In a toy gripper a syringe plunger must drive two rods at once, and this piece joins them; 20,000 are needed a year. Take the middle of the plunger's thumb disc as datum: the disc is 12 mm across and 1.5 mm thick, with its axis 5.5 mm above this piece's underside; the rods turn on 2 mm pins held in this piece, 9 mm ahead and 6 mm to each side; a 2.5 mm guide blade stands on edge below, with a hook rising 9.8 to 12.5 mm ahead and a block rising from 4.3 mm behind; and a 2.5 mm tie 7 mm behind binds everything to the plunger. It carries 13 N forward and about 5 N back, and a fixed flange stands 11.3 mm behind the datum at the end of travel. A fixed board stands nearer, 10.85 mm behind the datum at that point; its top is 0.5 mm above this piece's underside, and a recess leaves the middle 11 mm free.

Push and pull both go through the thumb disc, so the disc stands in a slot and the tie only keeps it there. The slot is 1.8 mm long for the 1.5 mm disc, which costs 0.3 mm of lost motion. It is 11 mm wide, because the disc measures 10.4 mm across at the top face.

The piece is laser-cut from 2.5 mm plywood, 23 × 19 mm. Its rear edge lies 10.5 mm behind the disc, so it stops 0.8 mm short of the flange. Its rear end is wider than the board's recess and stops 0.35 mm short of the board, of which play in the disc's slot can take 0.15 mm. The pin holes are 1.9 mm, to grip 2 mm pins, with 2.5 mm of wood to the nearest edge.

A front notch and an open rear slot, both 2.65 mm wide, seat the blade's hook and block and keep it square. At the tie the piece narrows to 10 mm, and wider ears behind stop the tie from slipping off.

The model, in build123d:

```python
"""Slider. X runs to the rear from the middle of the front edge, and z = 0 is the underside.

The middle of the thumb disc is at x = 12.5. The key is the guide blade.
"""

from build123d import *

PLY = 2.5  # basswood plywood, as sold for model kits
PIN_D = 2
TIGHT_HOLE = PIN_D - 0.1
NOTCH_WIDTH = 3
SLIDER_LENGTH, SLIDER_WIDTH, SLIDER_CORNER_R = 23, 19, 2.5
SLIDER_PIVOT = Vector(3.5, 6)
FRONT_NOTCH_DEPTH, REAR_SLOT_X, KEY_SEAT_WIDTH = 3, 16.5, PLY + 0.15
DISC_SLOT_X, DISC_SLOT_LENGTH, DISC_SLOT_WIDTH = 12.5, 1.8, 11
NECK_X, NECK_WIDTH, EAR_WIDTH = 19.5, 10, 16

from_front = (Align.MIN, Align.CENTER)
with BuildPart() as slider:
    with BuildSketch():
        RectangleRounded(NECK_X - NOTCH_WIDTH / 2, SLIDER_WIDTH, SLIDER_CORNER_R, align=from_front)
        # Neck and ears that keep the tie in place
        Rectangle(SLIDER_LENGTH, NECK_WIDTH, align=from_front)
        with Locations((NECK_X + NOTCH_WIDTH / 2, 0)):
            Rectangle(SLIDER_LENGTH - NECK_X - NOTCH_WIDTH / 2, EAR_WIDTH, align=from_front)
        # Seats for the key's hook and block
        Rectangle(FRONT_NOTCH_DEPTH, KEY_SEAT_WIDTH, align=from_front, mode=Mode.SUBTRACT)
        with Locations((REAR_SLOT_X, 0)):
            Rectangle(SLIDER_LENGTH, KEY_SEAT_WIDTH, align=from_front, mode=Mode.SUBTRACT)
        # The thumb disc stands in this slot, and pushes and pulls the slider by it
        with Locations((DISC_SLOT_X, 0)):
            Rectangle(DISC_SLOT_LENGTH, DISC_SLOT_WIDTH, mode=Mode.SUBTRACT)
        with Locations(SLIDER_PIVOT, (SLIDER_PIVOT.X, -SLIDER_PIVOT.Y)):
            Circle(TIGHT_HOLE / 2, mode=Mode.SUBTRACT)
    extrude(amount=PLY)

result = slider.part
```
